Sixteen joints of a small storytelling robot need a mount that ties a hobby servo to its limb; that is 48 a year. With x from the middle of the case and z from its bottom, the case is 40.4 × 20 mm, the ears rest at z = 26.6 on M3 screws at x = ±24, y = ±5, and the output, stalling at 1.08 N m, lies at x = 10 or -10, above the lead. A pivot stud with a 4.2 mm shank sits behind the servo on that axis. Limb parts lie on the plane y = -13.5 with M3 screws at (x, z) = (±17, 19.4 and 5.4), (0, 12.4), (±3, 19.4) and (±10, 12.4), and 2 mm pins at (±10, 19.4) and (±18.5, 10.9); another bolts on behind at x = ±17, y = ±5. A fork swings round it, its rear cheek at z = -6.6 and its base 22.5 mm from the output axis.

One piece has to serve every joint in either hand, so I mirror all the holes about the servo's middle. It is a U of 2 mm aluminium, laser cut, bent twice, then drilled and reamed in a jig: a side plate, a back for the pivot, and a front flange for the ears.

A 41 mm gap splits the front flange into two tabs and lets the 40.4 mm case through. The side's inner face stands 1.5 mm off the case, enough for screw heads 0.8 mm high. The back lies from z = -3.5 to -1.5, so it clears the case by 1.5 mm and the fork's cheek by 3.1.

The tabs make the piece 54.4 mm long. The corner at the output's end then swings at √(17.2² + 13.5²) = 21.9 mm, just inside the fork's 22.5. The back needs only 43 mm, which leaves the lead free at the end, and the side tapers between the two. At stall each ear pushes with 1.08 / 0.048 = 23 N, which is little for this sheet.

The part in FreeCAD (millimetres):

```python
"""Servo holder. The servo's bottom lies on z = 0 and its middle on x = 0, either way round; the side plate is at -y."""

import FreeCAD as App
import Part
from FreeCAD import Vector

M3_CLEAR = 3.4
CLINCH_D = 4.2
DOWEL_D = 2
DOWEL_AT = 8.5
SERVO_OUT = 10  # output axis from the middle of the case
EAR_Z = 26.6
EAR_HOLES = [(x, y) for x in (-24, 24) for y in (-5, 5)]  # from the middle of the case
SPLINE_Z = 42.9
HORN_T = 2.5
HORN_PCD = 14
HORN_Z = SPLINE_Z + HORN_T
T, BEND_R = 2, 2  # aluminium sheet
BEND = T + BEND_R  # from a flange's outer face to the flat
U_SPAN = 56
CHEEK_Z = U_SPAN / 2
MID_Z = HORN_Z + T - CHEEK_Z  # height on the servo of the middle of its U bracket
HOLDER_L, HOLDER_W, HOLDER_SEAT = 54.4, 25.5, 41
HOLDER_BACK_L, HOLDER_TAPER = 43, (11, 21)  # between these heights the side widens from the back to the ear tabs
HOLDER_SIDE, HOLDER_BACK = 13.5, 3.5  # outer faces, from the servo's middle plane and from its bottom
HOLDER_X = SERVO_OUT + HORN_PCD / 2
PLATE_HOLES = [(x, z) for x in (-HOLDER_X, HOLDER_X) for z in (MID_Z, MID_Z - HORN_PCD)]  # in the holder's side, for flat plates
WAIST_HOLES = [(-HOLDER_X, MID_Z), (HOLDER_X, MID_Z), (0, MID_Z - HORN_PCD / 2)]  # in the holder's side, for parts with bent-up edges, which a socket on the nuts must clear
ANKLE_HOLES = [(HOLDER_X, MID_Z), (SERVO_OUT - HORN_PCD / 2, MID_Z), (SERVO_OUT, MID_Z - HORN_PCD / 2)]  # three of the horn's circle
ANKLE_DOWELS = [(SERVO_OUT, MID_Z), (SERVO_OUT + DOWEL_AT, MID_Z - DOWEL_AT)]
BACK_HOLES = [(-HOLDER_X, y) for y in (-5, 5)]  # in the holder's back, for the limb part that bolts on behind


def channel(span, height, length):
    """A U in sheet, along x: the outer face of its base on y = 0, its legs toward +y."""
    blocks = []
    for inset, radius in ((0, BEND), (T, BEND_R)):
        block = Part.makeBox(length, height - inset, span - 2 * inset, Vector(-length / 2, inset, inset - span / 2))
        bends = [e for e in block.Edges if abs(e.CenterOfMass.x) < 0.01 and abs(e.CenterOfMass.y - inset) < 0.01]
        blocks.append(block.makeFillet(radius, bends))
    return blocks[0].cut(blocks[1])


def holes(piece, points, direction, diameter, depth):
    """Cut holes that run from the points into the piece."""
    return piece.cut([Part.makeCylinder(diameter / 2, depth, point, direction) for point in points])


def end_corners(piece):
    """Edges along z at the free ends of the legs."""
    end = HOLDER_W - HOLDER_SIDE
    return [e for e in piece.Edges if e.BoundBox.YMin > end - 0.01 and e.BoundBox.ZLength > T / 2]


holder = channel(EAR_Z + HOLDER_BACK, HOLDER_W, HOLDER_L)
holder.translate(Vector(0, -HOLDER_SIDE, (EAR_Z - HOLDER_BACK) / 2))

# the back is cut short for the lead; the seat between the ear tabs takes a 40.4 x 20 case
cutouts = [Part.makeBox(HOLDER_SEAT, HOLDER_W, 2 * BEND, Vector(-HOLDER_SEAT / 2, -HOLDER_SIDE, EAR_Z - BEND))]
for s in (-1, 1):
    outline = [(HOLDER_BACK_L / 2, -HOLDER_BACK), (HOLDER_L / 2, -HOLDER_BACK), (HOLDER_L / 2, HOLDER_TAPER[1]), (HOLDER_BACK_L / 2, HOLDER_TAPER[0])]
    points = [Vector(s * x, -HOLDER_SIDE, z) for x, z in outline]
    cutouts.append(Part.Face(Part.makePolygon(points + points[:1])).extrude(Vector(0, HOLDER_W, 0)))
holder = holder.cut(cutouts)

holder = holder.makeFillet(5, [e for e in end_corners(holder) if e.CenterOfMass.z < 0])
holder = holder.makeFillet(2, [e for e in end_corners(holder) if e.CenterOfMass.z > 0])

down, inward = Vector(0, 0, -1), Vector(0, 1, 0)
holder = holes(holder, [Vector(x, y, EAR_Z) for x, y in EAR_HOLES], down, M3_CLEAR, T)  # standard servo ears, 48 x 10
side_holes = {*PLATE_HOLES, *WAIST_HOLES, *[(s * x, z) for s in (-1, 1) for x, z in ANKLE_HOLES]}
holder = holes(holder, [Vector(x, -HOLDER_SIDE, z) for x, z in side_holes], inward, M3_CLEAR, T)
holder = holes(holder, [Vector(s * x, -HOLDER_SIDE, z) for s in (-1, 1) for x, z in ANKLE_DOWELS], inward, DOWEL_D, T)
back = T - HOLDER_BACK
holder = holes(holder, [Vector(x, 0, back) for x in (-SERVO_OUT, SERVO_OUT)], down, CLINCH_D, T)  # M3 self-clinching standoff
holder = holes(holder, [Vector(s * x, y, back) for s in (-1, 1) for x, y in BACK_HOLES], down, M3_CLEAR, T)

result = holder
Part.show(result)
```
